A gantry's bridge rests on two carriages, and one of these blocks stands between each carriage and the bridge plate, holding them 36 mm apart. From the carriage's centre, with x along its travel, the 65 mm square carriage offers M6 threads at (±25, ±25) and 4 mm dowels at (±27, 0) that stand 4 mm proud. The bridge plate is 65 mm wide along x and 10 thick. It takes M6 button screws, sunk 3.5 and 16 long, at (±12.5, ±25), and slips over 4 mm dowels at (±27, 0). Worst case is 72 N down, 4.3 N m tipping along the travel from the weight, and 100 N of drive force against the bridge's inertia, which centres some 200 mm above the carriage. The dowels square the bridge, so top and bottom must line up. Build 40 a year.

Alignment decides the process. The block is milled from 6061, and both dowel holes are reamed right through from the underside in one go, so top and bottom share an axis. The lower 5 mm is a slip fit for the carriage's dowels; above that the hole is a press fit for the bridge's own.

The two screw patterns don't overlap. Four M6 screws go down to the carriage at (±25, ±25) with heads sunk 8 mm, below the bridge plate. Threads 12 mm deep at (±12.5, ±25) take the 9.5 mm of screw that comes through the plate.

Tipping at the carriage is 4.3 N m plus 100 N x 200 mm, about 24 N m. Over 50 mm that pulls some 240 N on each of two screws. At the bridge plate the lever is 164 mm, which leaves about 21 N m, but those screws are only 25 mm apart along the travel: some 410 N each. Both are small for M6.

The middle carries little, so a 40 x 32 window saves moving mass. It leaves 5 mm to the dowel holes.

The part in CadQuery (millimetres):

```python
"""Riser."""

import cadquery as cq


def corners(a, b):
    return [(i * a, j * b) for i in (-1, 1) for j in (-1, 1)]


PITCH = {2: 0.4, 2.5: 0.45, 3: 0.5, 4: 0.7, 6: 1}
CLEARANCE = {2: 2.4, 2.5: 2.9, 3: 3.4, 4: 4.5, 6: 6.6}
COUNTERBORE = {2: 4.2, 2.5: 5, 3: 6, 4: 8, 6: 11}
DOWEL_PROUD = {2.5: 3, 3: 4, 4: 4}  # ISO 2338
DOWEL_PRESS, DOWEL_SLIP = {2.5: 2.48, 3: 2.98, 4: 3.98}, {2.5: 2.53, 3: 3.03, 4: 4.03}
LEAD_IN = 0.4
GRID = 25
STAGE_WIDTH = 65
CARRIAGE_DOWELS = [(-27, 0), (27, 0)]
RISER_HIGH, RISER_SINK, RISER_WINDOW = 36, 8, (40, 32)
RISER_SCREWS, RISER_TAPS = corners(GRID, GRID), corners(GRID / 2, GRID)


def facing(part, face, points):
    """Places on a face of the part."""
    return part.faces(face).workplane(origin=(0, 0, 0)).pushPoints(points)


def tap(places, size, deep):
    """A blind thread, drilled three pitches deeper."""
    return places.cboreHole(size - PITCH[size], size, deep, deep + 3 * PITCH[size])


def counterbore(places, size, sink):
    return places.cboreHole(CLEARANCE[size], COUNTERBORE[size], sink)


def seat(places, d, deep=None):
    """A fitting bore with its lead-in."""
    return places.cskHole(d, d + 2 * LEAD_IN, 90, deep)


window = cq.Workplane("XY").rect(*RISER_WINDOW).extrude(RISER_HIGH).edges("|Z").fillet(8)
riser = (
    cq.Workplane("XY")
    .rect(STAGE_WIDTH, STAGE_WIDTH)
    .extrude(RISER_HIGH)
    .edges("|Z")
    .fillet(1.5)
    .cut(window)
)
riser = counterbore(facing(riser, ">Z", RISER_SCREWS), 6, RISER_SINK)
riser = tap(facing(riser, ">Z", RISER_TAPS), 6, 12)

# Reamed holes for dowels, which are pressed into one piece and slip into the other.
riser = seat(facing(riser, "<Z", CARRIAGE_DOWELS), DOWEL_SLIP[4], DOWEL_PROUD[4] + 1)
riser = seat(facing(riser, ">Z", CARRIAGE_DOWELS), DOWEL_PRESS[4])

result = riser
```
